A pipe-cutting machine has a portal at its front end. You are designing the left upright, 60 a year.

Heights are from the top of the bed. The upright stands on a closed leg top measuring 120.7 mm across the machine and 60.3 mm along it. It ends under a 3 mm cap whose top is at 740 mm.

A cross plate 9.5 mm thick is welded to its rear face from 440 to 740 mm, overlapping the inner edge by 12.7 mm. Below and beside the plate, the rear face carries a 15 mm guide rail 300 mm long. The rail is centred at 368.5 mm and 23.7 mm inboard of the upright's middle. It lies in 2 mm of resin and has five M4 screws 60 mm apart.

If a pipe jams, the feed pushes this upright along the bed with 500 N at 320 mm. Expect sparks and dust.

Tube of 120.7 x 60.3 mm matches the leg top, so the weld runs all round and the load goes straight down. It is S235, sawn to 737 mm, which leaves room for the cap.

The jam bends the upright across its thin side: 500 N x 320 mm = 160 N m. With a section modulus of about 27,800 mm³ that is 6 MPa, so strength is no concern.

The rail decides the wall. At 4 mm, an M4 thread of 0.7 mm pitch gets nearly six turns, and the rail is screwed straight into the tube with no nuts inside. The cap is welded on before the cross plate, which covers 12.7 mm of its seam, and the bead is ground flush there. The last 20 mm of the bead, on the front, stay open to let the heated air out. The five holes are drilled from a template once the rest of the frame is welded. Then the bead is closed, and the air leaves through the holes and doesn't blow through its end. The face needs no machining, because the resin under the rail takes up its unevenness.

The part in build123d (millimetres):

```python
"""Left post. The origin is at the middle of the tube, 368.5 above the top of the bed; x points inboard, y to the rear and z up."""

from build123d import *

X, Y, Z = Vector(1, 0, 0), Vector(0, 1, 0), Vector(0, 0, 1)
GA11 = 3.04
TUBE_W = 120.65
TUBE_H = 60.325
WALL = 3
TAPPED_WALL = 4
TUBE_R = 6
HALF = 340
BED_TOP = 460
POST_X = HALF - TUBE_W / 2
PORTAL_TOP = 1200
POST_L = PORTAL_TOP - GA11 - BED_TOP
SLIDE_X = 256
SLIDE_HOLES = range(-120, 121, 60)


def at(point, way=Z, x=None):
    """A place whose z axis points along way."""
    return Location(Plane(point, x_dir=x or (Y if abs(way.X) > 0.5 else X), z_dir=way))


def bosses(d, points, way, length, mode=Mode.ADD):
    with Locations(*[at(p, way) for p in points]):
        Cylinder(d / 2, length, align=(Align.CENTER, Align.CENTER, Align.MIN), mode=mode)


def holes(d, points, way, depth):
    bosses(d, points, way, depth, Mode.SUBTRACT)


def tube(wide, high, way, start, end, wall=WALL):
    with BuildSketch(Plane(at(way * start, way)), mode=Mode.PRIVATE) as section:
        RectangleRounded(wide, high, TUBE_R)
        RectangleRounded(wide - 2 * wall, high - 2 * wall, TUBE_R - wall, mode=Mode.SUBTRACT)
    extrude(section.sketch, end - start)


with BuildPart() as post:
    tube(TUBE_W, TUBE_H, Z, -POST_L / 2, POST_L / 2, TAPPED_WALL)
    holes(4, [(POST_X - SLIDE_X, TUBE_H / 2, z) for z in SLIDE_HOLES], -Y, TAPPED_WALL)

result = post.part
```
